Inside a sprung caster fork, something has to hold up the coil spring. That is this part.

The fork has two mild steel cheeks, 52.6 apart inside. Take the arm's pivot as the origin, y forward and z up. The cheeks' front edges are at y 48. The spring stands at y 47, is 20 outside and 14 inside, and its foot is at z 8. An M6 rod runs up through it from the swing arm. The arm's cross-piece stops against this part's underside at z 3. When the wheel rises, the arm turns 9° about the pivot, so the arm's front end sinks and the rod leans forward. At full travel a sleeve of 13 outside, round the rod, lands on the top.

The worst downward load is 450 N. Grit and water get in. We use 120 a year.

With stops at z 3 and z 8, the part is a 5 mm plate between the cheeks. I laser cut it from S235 so that it can be welded to them, and coat it with the fork.

It is 52.6 wide and starts at y 34, which leaves 14 mm of each cheek to weld along. Its nose runs out to y 62, 5 mm beyond the spring, and tapers where nothing bears on it.

The rod's hole is the size to watch. At 9° the rod's axis moves 1.9 mm forward at the plate's top face. A 10 mm hole leaves the M6 rod 2 mm a side, so only 0.1 mm remains, and the coating and the welds' tolerance use that up: the rod can rub at full travel. So I make the hole 11 mm. That leaves 0.6 mm, and the 13 mm sleeve still lands on a rim.

Through an 11 mm hole, 17 × 5 of steel remains. As a simple span, 450 × 52.6 / 4 = 5,900 N mm on 71 mm³ gives 83 MPa under the spring. At full travel the leaning sleeve touches only with its front edge, at y 55. If the 9.5 × 5 strip ahead of the hole carries it all, 5,900 N mm on 39.6 mm³ gives 149 MPa, still below the 235 MPa at which S235 yields.

The part in CadQuery (millimetres):

```python
"""Spring seat. x and y are as in the fork; z = 0 is the plate's underside, 3 mm above the arm's pivot."""

import cadquery as cq

FORK_T = 5
ARM_X = 20
BUSH_FLANGE, ARM_PLAY = 1, 0.3  # each side
FORK_X = ARM_X + FORK_T + BUSH_FLANGE + ARM_PLAY
SPRING_Y = 47

front = SPRING_Y + 15

result = (
    cq.Workplane("XY")
    .polyline([(-FORK_X, 34), (FORK_X, 34), (FORK_X, 50), (10, front), (-10, front), (-FORK_X, 50)])
    .close()
    .extrude(FORK_T)
    .edges("|Z")
    .edges(">Y")
    .fillet(10)
    .faces(">Z")
    .workplane(origin=(0, SPRING_Y, 0))
    .hole(11)  # room for the M6 rod to lean 9 degrees
)
```
